The two arms of a V-shaped drone tail are pushed toward each other by their rotors. We want a strut between them.

It is fixed at each end by one M3 screw; the screws are 134.4 mm apart, level, and run fore and aft. At each screw your part is squeezed between the flat ear of an arm, 12 mm wide with a round end, and a hexagon spacer 5 mm across flats. The gap there is 1.5 mm. Taking the arms as hinged at the root, the strut sees at most 14 N of compression. Nothing else touches it. Dry air, some vibration, 500 a year, and every gram at the tail counts.

In compression a thin strip fails by bowing sideways, so buckling settles this part. The gap fixes the thickness at 1.5 mm, and I rout it from phenolic laminate.

At its 5.5 mm waist the second moment is 5.5 x 1.5³ / 12 = 1.5 mm⁴. With a modulus near 7 GPa and both ends clamped flat, it buckles at about 24 N, against 14 N at most. With ends free to turn it would hold only about 6 N. The strut therefore depends on tight screws.

From the waist it widens in a smooth curve to 9 mm, then runs into round eyes 11 mm across, which stay within the ears. The junctions have 3 mm fillets, so the laminate has no sharp inner corner. The holes are 3.2 mm, which leaves 3.9 mm of material around each screw.

The model, in CadQuery:

```python
"""Brace. Takes the tail rotors' inward thrust."""

import math
import cadquery as cq

T = 1.5  # every frame plate
M3_CLEAR = 3.2
DIHEDRAL, Z_VEE = 40, 67.5
EAR_AT, EAR_R = 94, 6
EAR_HIGH = T + EAR_R
BRACE_EYE, BRACE_END, BRACE_WAIST = 5.5, 9, 5.5
SIDES = (-1, 1)  # left and right, seen from in front


def sin(angle):
    return math.sin(math.radians(angle))


def cos(angle):
    return math.cos(math.radians(angle))


def on_vee(side, along, above):
    """x and z of a point up a tail arm, above the face that its motor stands on."""
    return side * (along * cos(DIHEDRAL) - above * sin(DIHEDRAL)), Z_VEE + along * sin(DIHEDRAL) + above * cos(DIHEDRAL)


def pair(x, y):
    return [(side * x, y) for side in SIDES]


BRACE_X = on_vee(1, EAR_AT, EAR_HIGH)[0]

neck = BRACE_X - math.sqrt(BRACE_EYE**2 - (BRACE_END / 2) ** 2)
brace = (
    cq.Workplane("XY")
    .moveTo(-neck, -BRACE_END / 2)
    .threePointArc((0, -BRACE_WAIST / 2), (neck, -BRACE_END / 2))
    .threePointArc((BRACE_X + BRACE_EYE, 0), (neck, BRACE_END / 2))
    .threePointArc((0, BRACE_WAIST / 2), (-neck, BRACE_END / 2))
    .threePointArc((-BRACE_X - BRACE_EYE, 0), (-neck, -BRACE_END / 2))
    .close()
    .extrude(T)
    .edges("|Z")
    .fillet(3)
    .faces(">Z")
    .workplane(origin=(0, 0, T))
    .pushPoints(pair(BRACE_X, 0))
    .hole(M3_CLEAR)
)

result = brace
```
